- Frees the needle thread when a sewing machine's presser is raised: it turns the lift of a guide into a push on a pin.
- Datum: pivot axis, along x; y rearward, z up, millimetres. The pivot is a 4 mm shoulder screw, 3.96 across as made, in a wall on the right, with 4 mm between wall and head, 0.8 of it taken by a washer.
- Pin: 2 across, along y, straight ahead of the lever's plane. Its end is at y -27, z 13.5. It must move forward 1 mm, of which the first 0.2 is free, and then pushes back with about 11 N.
- Guide: 4.9 wide, centred 40 to the left, from y 30 rearward. Its top is at z 3 and rises 7.9. The first 5 must not free the thread, as seams lift it too.
- Rest: a 3 mm stop pin at y 29, z 3.
- In the lever's plane: a 16 mm collar at (-17, -9) and a 28 mm hub at (3, 31).
- 2,000 a year.

The guide and the pin lie 40 mm apart sideways, so this is a bell crank with a finger bent across to the guide.

**Motion.** The lever's hole has 0.04 mm of play on the screw and is only 3 mm long, so the finger, 40 mm to the side, gives way by 0.04 x 40 / 3 = 0.53 mm. Its underside therefore waits at z 7.5, and the lever turns once the guide has risen 5.03 mm. The last 2.87 mm raise the finger at about 39.5 mm from the pivot and turn the lever by 4.2 degrees. The nose, 13.5 mm above the pivot, then pushes the pin 1.06 mm.

With the underside at z 8, a full 5 mm over the guide, the play would leave 2.37 mm of lift, and the pin would move only 0.87 mm. On a screw without play the lever starts after 4.5 mm of lift and pushes the pin 0.17 mm by 5 mm, which is within its free 0.2 mm.

**Strength.** The pin's 11 N x 13.5 / 39.5 comes to 3.8 N at the finger. The finger stands on edge, 7 mm high and 3 mm thick, so 3.8 N x 40 mm on 24.5 mm³ is 6 MPa.

**Shape.** From the pivot both arms rise, which takes the lever over the collar and under the hub. A flat under the rear arm lies on the stop pin.

DC01 sheet of 3 mm bends cold without cracking. It leaves 0.2 mm of end play beside the washer. Outline and hole are cut by laser, the finger is bent on the brake, the pivot hole is reamed to 4 mm, and the lever is blackened.

The part in CadQuery (millimetres):

```python
"""Release lever. Its origin is its pivot. The finger reaches over the presser guide's tail, the nose stands behind the release pin."""

import cadquery as cq

NEEDLE_X = 106
TENSIONER = (146, 342.5)
RELEASE_PIVOT = (-3, 329)
RELEASE_STOP = (26, 332)
RELEASE_THICK = 3
RELEASE_NOSE_Y = -30
RELEASE_FINGER_Y = 38
RELEASE_FINGER_Z = 336.5  # 4.5 over the guide: the pivot's play gives way by another 0.5


def outline(points):
    corners = [p[:2] for p in points]
    sketch = cq.Sketch().polygon(corners + corners[:1])
    for u, v, radius in [p for p in points if len(p) > 2]:
        sketch = sketch.reset().vertices(cq.selectors.NearestToPointSelector((u, v, 0))).fillet(radius)
    return sketch.reset()


(nose, finger, stop), (under, pin, rest) = ([v - RELEASE_PIVOT[k] for v in values] for k, values in enumerate((
    (RELEASE_NOSE_Y, RELEASE_FINGER_Y, RELEASE_STOP[0]), (RELEASE_FINGER_Z, TENSIONER[1], RELEASE_STOP[1] + 1.5))))
half = RELEASE_THICK / 2
tip = NEEDLE_X - 3 - TENSIONER[0]

blade = outline([
    (nose, pin + 4.5, 1), (nose, pin - 4, 2), (0, -6.5, 8), (stop - 4, rest), (stop + 3, rest, 1), (stop + 5, under), (stop + 5, under + 7),
    (stop - 4, under + 7, 3), (0, 5, 6), (nose + 8, pin + 4.5, 3)])

# The section of the bent finger, with a middle radius of 4.5 at its bend
strip = outline([
    (half, stop + 5), (half, finger + half, 4.5 + half), (tip, finger + half),
    (tip, finger - half), (-half, finger - half, 4.5 - half), (-half, stop + 5)])

lever = (
    cq.Workplane("YZ").placeSketch(blade).extrude(half, both=True)
    .union(cq.Workplane("XY", origin=(0, 0, under)).placeSketch(strip).extrude(7))
    .cut(cq.Workplane("YZ").circle(4 / 2).extrude(half, both=True))
)

result = lever
```
